A mower's battery pack stands upright in a bay and is pushed in from below. A screwed cover carries it. Something must stop it from rattling against the bay's ceiling.

- Top of the pack: 22 x 108 mm, flat. The gap to the ceiling is 3 mm.
- The pack's socket, 9 x 13 mm, stands on that top, 42 mm from its middle along the long side. Its lead leaves through an 18 mm hole in the ceiling right above.
- The pack weighs 300 g. Allow for knocks of 5 g.
- The part stays with the pack when it is taken out.
- Dry, -10 to 50 °C. 20,000 a year.

A knock of 5 g puts 0.3 × 9.81 × 5 = 15 N on the ceiling. A block of soft foam, 4 mm thick in the 3 mm gap, is squeezed by a quarter. At roughly 40 kPa over 18 x 50 mm it presses with about 35 N, so the pack stays seated and the cover's screws hardly notice.

The length of 50 mm, centred, ends 8 mm short of the lead's hole, so the foam can't creep into it or catch the plug. The width of 18 mm keeps it 2 mm inside the pack's edges.

It is die cut from sheet and glued to the pack. Corners of 4 mm radius are less likely to lift when the pack slides up the bay.

The model, in FreeCAD:

```python
"""Battery pad."""

import FreeCAD as App
import Part
from FreeCAD import Vector

PAD = (18, 50, 4)
PAD_R = 4

foam = Part.makeBox(*PAD, Vector(-PAD[0] / 2, -PAD[1] / 2, 0))
corners = [e for e in foam.Edges if e.BoundBox.ZLength > PAD[2] / 2]
foam = foam.makeFillet(PAD_R, corners)

result = foam
Part.show(result)
```
